Inside each wheel of a tracked robot, two 6004 bearings (20 mm bore, 12 mm wide) sit on a fixed 20 mm axle. This part keeps their inner rings apart while they are clamped endwise.

The rings' facing sides must be 54 mm apart, and each ring's face is about 27 mm in outside diameter. Between the bearings the nylon wheel turns with a 26 mm bore. At worst an M16 screw at 100 N m clamps the stack with about 31 kN. The axle is pushed in last, with the part lying loose, and has a 0.5 mm chamfer to find its way. The bearings are sealed, so the space is dry. With fourteen wheels to a machine, we need 1,680 a year.

Clamping decides this piece. It is a plain sleeve of 20.2 mm bore, 25 mm outside diameter and 54 mm length. The section is 170 mm², so 31 kN gives 182 MPa. At the ends, 0.3 mm chamfers leave 128 mm², and the pressure there is 242 MPa. Cold-drawn 11SMnPb30 yields at about 375 MPa, so it holds, and at 1,680 a year its quick turning and short chips count.

The outside diameter stays within the bearing's inner ring and leaves 0.5 mm all round to the turning wheel. That gap is also small enough for assembly: the loose sleeve can only sag 0.5 mm, and the two chamfers guide the axle in. The 0.2 mm in the bore lets the axle slide through without a fit.

Both ends are faced square, since they set the bearings parallel. Blackening is enough in a dry space.

The part in build123d (millimetres):

```python
"""Wheel spacer."""

from build123d import *

EDGE = 0.5  # lead-in chamfer
WHEEL_W = 100
WHEEL_DISH = 6
WHEEL_BEARING = (20, 42, 12)
CLIP_ROOM = 5  # from a wheel's dish to its bearing
BEARING_SPAN = WHEEL_W - 2 * (WHEEL_DISH + CLIP_ROOM)
SPACER_D, SPACER_L, SPACER_PLAY = 25, BEARING_SPAN - 2 * WHEEL_BEARING[2], 0.2


def turned(outline):
    """An outline of (diameter, z) revolved about Z."""
    with BuildPart() as p:
        with BuildSketch(Plane.XZ):
            with BuildLine():
                Polyline([(d / 2, z) for d, z in outline], close=True)
            make_face()
        revolve(axis=Axis.Z)
    return p.part


def stepped(steps, edge=EDGE):
    """The outline of a shaft from rows of (diameter, from, to), its outside corners chamfered."""
    line, sizes = [], [0, *(d for d, _, _ in steps), 0]
    for (d, z0, z1), before, after in zip(steps, sizes, sizes[2:]):
        line += [(d - 2 * edge, z0), (d, z0 + edge)] if d > before + 2 * edge else [(d, z0)]
        line += [(d, z1 - edge), (d - 2 * edge, z1)] if d > after + 2 * edge else [(d, z1)]
    return line


def bored(steps, edge=EDGE):
    """The outline of a through bore from rows of (diameter, from, to), both mouths chamfered."""
    line = [point for d, z0, z1 in steps for point in ((d, z0), (d, z1))]
    (d0, z0), (d1, z1) = line[0], line[-1]
    return [(d0 + 2 * edge, z0), (d0, z0 + edge), *line[1:-1], (d1, z1 - edge), (d1 + 2 * edge, z1)]


def sleeve_outlines(bore, outside, length):
    return stepped([(outside, 0, length)], 0.3), bored([(bore, 0, length)], 0.3)


def sleeve(*sizes):
    outside, inside = sleeve_outlines(*sizes)
    return turned(outside + inside[::-1])


WHEEL_SPACER = (WHEEL_BEARING[0] + SPACER_PLAY, SPACER_D, SPACER_L)

result = sleeve(*WHEEL_SPACER)
```
